Design a holder for a paper label on the front of a filing drawer, with at least 60 × 25 mm of the label showing. People change the card themselves, without tools and with the holder in place. The drawer's face is 0.6 mm steel with powder on both sides. It has two slots, one above the other, each 8.6 mm wide and 2 mm high, with their inner edges 31.8 mm apart. Measured from the midpoint between them, the flat face ends 32 mm above and 86 mm to the left. Knees brush past, so it may stand out 5 mm at most. Fitting should take one push from the front. Quantity: 40,000 a year.

One push and 40,000 a year point to a snap-on moulding. ABS is tough enough for the hooks and keeps a clean white surface.

The frame is 87 × 46 mm with 7 mm bars, which leaves a 73 × 32 mm window. It is 2.5 mm thick with rounded front edges, so knees slide over it.

Two hooks, 8 mm wide and 1 mm thick, stand in the middle of the long bars, where the bars can spring apart. Their 0.5 mm barbs point inward and catch 0.4 mm of the slot's edge. The barbs begin 0.9 mm behind the frame, for the sheet with its powder. As they face the window, the mould can form them through it without a side slide.

The rear has a recess 0.4 mm deep and 32 mm high, open at the right. A card slides in there behind both end bars and stops 3.5 mm past the window's left edge.

CAD program (OpenSCAD, mm):

```openscad
// Label frame.

$fn = 96;

T = 0.6;
LABEL_W = 87;
LABEL_H = 46;
LABEL_T = 2.5;
LABEL_BORDER = 7;
HOOK_W = 8;
HOOK_T = 1;
HOOK_L = 3;
BARB = 0.5;
CARD = 0.4;
WINDOW_W = LABEL_W - 2 * LABEL_BORDER;
WINDOW_H = LABEL_H - 2 * LABEL_BORDER;
HOOK_GRIP = T + 0.3;

CORNER_R = 1;
EDGE_R = 0.6;
eps = 0.01;

arc = [for (i = [0 : $fn / 4]) i * 360 / $fn];

// round post with a rounded top edge
module corner() {
    rotate_extrude()
        polygon(concat(
            [[0, 0], [CORNER_R, 0]],
            [for (a = arc) [
                CORNER_R - EDGE_R * (1 - cos(a)),
                LABEL_T - EDGE_R * (1 - sin(a))
            ]],
            [[0, LABEL_T]]
        ));
}

module plate() {
    hull()
        for (x = [-1, 1], y = [-1, 1])
            translate([x * (LABEL_W / 2 - CORNER_R), y * (LABEL_H / 2 - CORNER_R), 0])
                corner();
}

// section of the window, flared at the top to round its edges
module window_profile(width) {
    side = concat(
        [[width / 2, -eps]],
        [for (a = arc) [
            width / 2 + EDGE_R * (1 - cos(a)),
            LABEL_T - EDGE_R * (1 - sin(a))
        ]],
        [[width / 2 + EDGE_R, LABEL_T + eps]]
    );
    polygon(concat(
        side,
        [for (i = [len(side) - 1 : -1 : 0]) [-side[i][0], side[i][1]]]
    ));
}

module window() {
    intersection() {
        rotate([90, 0, 0])
            linear_extrude(height = LABEL_H, center = true)
                window_profile(WINDOW_W);
        rotate([90, 0, 90])
            linear_extrude(height = LABEL_W, center = true)
                window_profile(WINDOW_H);
    }
}

// the card slides in from the right
module card() {
    translate([(LABEL_BORDER - LABEL_W) / 2, -WINDOW_H / 2, -eps])
        cube([LABEL_W, WINDOW_H, CARD + eps]);
}

module frame() {
    difference() {
        plate();
        window();
        card();
    }
}

// hooks in the middle of the long bars, which spring apart
module hook() {
    translate([0, WINDOW_H / 2, 0])
        rotate([90, 0, 90])
            linear_extrude(height = HOOK_W, center = true)
                polygon([
                    [0, eps],
                    [0, -HOOK_GRIP],
                    [-BARB, -HOOK_GRIP],
                    [-BARB, -HOOK_GRIP - 0.5],
                    [0.3, -HOOK_L],
                    [HOOK_T, -HOOK_L],
                    [HOOK_T, eps]
                ]);
}

union() {
    frame();
    hook();
    mirror([0, 1, 0]) hook();
}
```
